- Hinge for the lever of a waiter's corkscrew. It's the fulcrum when a cork is drawn, and its tightness sets the friction that keeps the lever where it's put.
- Datum: the handle's mid-plane. The handle's steel head is 10.5 mm thick there.
- A hardened steel cheek, 1.2 mm thick, lies on each side. Around the axis each cheek is dimpled inward to rub on the head. Outside, the dimple's floor is 6.41 mm from the datum, 0.3 mm below the cheek's face and 5.2 mm across.
- The whole tool may be 17 mm thick at most.
- Load: 330 N across the axis in use, 495 N in a proof pull.
- The lever is fitted last, onto a finished handle.
- Rinsed daily; 100,000 a year.

Friction has to be set on each tool, because formed cheeks vary. A rivet allows that: its second head is spun over until the lever is snug. A screw would need a thread and could work loose.

The shank is 3 mm. In double shear it sees 495 / (2 x 7.07) = 35 MPa at the proof pull, so strength is ample and 304 stainless wire, soft enough to head cold, will do.

The heads are 4 mm across and sit inside the 5.2 mm dimples. Under each is a 90 degree cone, 0.5 mm deep, which centres the cheek and still leaves straight shank for it to bear on. The domes rise 1 mm from the dimple's floor, so only 0.7 mm shows above the cheek, with a 2.2 mm flat on top. Over both heads it measures 12.82 + 2 = 14.8 mm, inside the 17 mm allowed.

CAD program (OpenSCAD, mm):

```openscad
// Lever rivet.

$fn = 96;

GAP = 2.5;  // the spacer as ground
LINER_T = 1.2;  // a liner
SIDE_T = 2.8;  // a bolster or scale
LINER_TOP = GAP / 2 + LINER_T;
HANDLE_T = 2 * (LINER_TOP + SIDE_T);
RIVET_D = 3;
LEVER_T = 1.2;
DIMPLE_H = 0.3;
PINCH = 0.04;  // each hardened cheek is sprung so far over the head, and the rivet is spun until the lever is snug
LEVER_OUT = HANDLE_T + 2 * (DIMPLE_H - PINCH + LEVER_T);

// A pin as set, with a countersunk head at each end, domed or flush.
module rivet(d, head_d, dome, flat_d, span) {
    z = span / 2;
    profile = [
        [0, 0],
        [d / 2, 0],
        [d / 2, z - (head_d - d) / 2],
        for (a = [0 : 360 / $fn : 90])
            [flat_d / 2 + (head_d - flat_d) / 2 * cos(a), z + dome * sin(a)],
        [0, z + dome]
    ];
    rotate_extrude()
        union() {
            polygon(profile);
            mirror([0, 1, 0]) polygon(profile);
        }
}

rivet(d = RIVET_D, head_d = 4, dome = 1, flat_d = 2.2, span = LEVER_OUT - 2 * DIMPLE_H);
```
